A toy's battery bay holds three AA cells in series. At each end of the chain, one plate takes the current to a soldered wire. The same plate must serve at the plus end, and at the minus end, where it carries a soldered coil spring of 5 outside and 4 inside.

Datum: the cell's axis, on the bay's end wall; up is toward the bay's roof (mm).
- Two ribs, 6 apart, stand 1.6 off the wall from 2.7 below the axis upward. The plus pip, at most 5.5 across and at least 1 long, passes between them. A flat cell end must not touch the plate.
- A ledge lies 6.5 above the axis, with a slot 3.2 wide and 0.4 deep through it. The roof's outside has a rebate there, 7.9 above the axis.
- Room below: 7 from the axis; width 12, as a rest for the bay's door stands 6.1 to one side of the axis at the minus end.
- Current 1.1 A, spring force up to 7 N.
- Held without screws; damp storage.
- 200,000 a year.

At 200,000 a year a plate like this comes off a stamping die. DC01 steel strip, 0.3 thick, fits the 0.4 slot and bends sharply. Nickel plating keeps it from rusting and lets it take solder.

The leg is 5.6 wide and passes between the ribs. Below them the plate widens to 11, which keeps it from twisting. Its shoulders meet the ledge at 6.5.

A pressed dimple stands 0.8 proud, so its top is 1.1 off the wall. A pip reaches it between the ribs, while a flat end stops at 1.6 and stays about 0.5 away. The dimple's foot is 3.8 across, so it also centres the spring's 4 bore at the minus end.

A 3 wide tag goes up through the slot and folds over the roof, which holds the plate without a screw. Its last 4 mm has a 1.2 hole for the wire.

The model, in OpenSCAD:

```openscad
// End contact.

$fn = 96;
eps = 0.01;

FAR = 200;  // reach of a cutting sketch
STRIP_T = 0.3;
CONTACT_W = 11;
CONTACT_Y = [-5.5, 6.5];
DIMPLE_D = 2.2;
DIMPLE_H = 0.8;
LEG_W = 5.6;
LEG_Y = -3;
TAG_W = 3;
SOLDER_TAG_L = 4;
TAG_HOLE = [1.2, 1.3];  // diameter, distance from the tag's end
// where the tags are folded over the bay's wall
FOLD_Y = 7.8;
FOLD_R = 0.15;
FOLD_END = FOLD_Y + PI / 2 * (FOLD_R + STRIP_T / 2);  // in the flat
TAG_END = FOLD_END + SOLDER_TAG_L;

// The corners of the contact's blank, and their radii.
right_side = [
    [CONTACT_W / 2, CONTACT_Y[0], 0.8],
    [CONTACT_W / 2, LEG_Y, 0.8],
    [LEG_W / 2, LEG_Y, 0.3],
    [LEG_W / 2, CONTACT_Y[1], 0.6],
    [TAG_W / 2, CONTACT_Y[1], 0.15],
    [TAG_W / 2, TAG_END, 0.6],
];
contact_outline = concat(
    right_side,
    [for (i = [len(right_side) - 1 : -1 : 0])
        [-right_side[i][0], right_side[i][1], right_side[i][2]]]
);

function xy(p) = [p[0], p[1]];
function unit(v) = v / norm(v);

// The arc that rounds the square corner p between its neighbours a and b.
function corner_arc(a, p, b) =
    let (u = unit(xy(a) - xy(p)), v = unit(xy(b) - xy(p)), r = p[2], n = $fn / 4)
    [for (i = [0 : n])
        let (t = 90 * i / n)
        xy(p) + r * (u * (1 - sin(t)) + v * (1 - cos(t)))];

// A polygon with square corners, each [x, y, radius].
module rounded_polygon(corners) {
    n = len(corners);
    polygon([for (i = [0 : n - 1])
        each corner_arc(corners[(i + n - 1) % n], corners[i], corners[(i + 1) % n])]);
}

// A round post or hole along Z, d across at its tip and widening at 45 degrees to its root.
module post(d, root, tip) {
    h = tip - root + eps;
    translate([0, 0, root - eps])
        cylinder(h = h, r1 = d / 2 + h, r2 = d / 2);
}

// The flat blank between two heights; Y is up.
module contact_blank(y0, y1) {
    intersection() {
        difference() {
            rounded_polygon(contact_outline);
            translate([0, TAG_END - TAG_HOLE[1]])
                circle(d = TAG_HOLE[0]);
        }
        translate([-FAR, y0])
            square([2 * FAR, y1 - y0]);
    }
}

// The strip up to the fold, with its dimple toward the cell.
module strip() {
    difference() {
        union() {
            linear_extrude(STRIP_T)
                contact_blank(-FAR, FOLD_Y + eps);
            post(DIMPLE_D, STRIP_T, STRIP_T + DIMPLE_H);
        }
        post(DIMPLE_D, 0, DIMPLE_H);
    }
}

module fold() {
    translate([0, FOLD_Y, -FOLD_R])
        rotate([90, 0, 90])
            rotate_extrude(angle = 90)
                translate([FOLD_R, -TAG_W / 2])
                    square([STRIP_T, TAG_W]);
}

module tag() {
    translate([0, FOLD_Y + FOLD_R, -FOLD_R])
        rotate([-90, 0, 0])
            translate([0, -FOLD_END, 0])
                linear_extrude(STRIP_T)
                    contact_blank(FOLD_END - eps, FAR);
}

union() {
    strip();
    fold();
    tag();
}
```
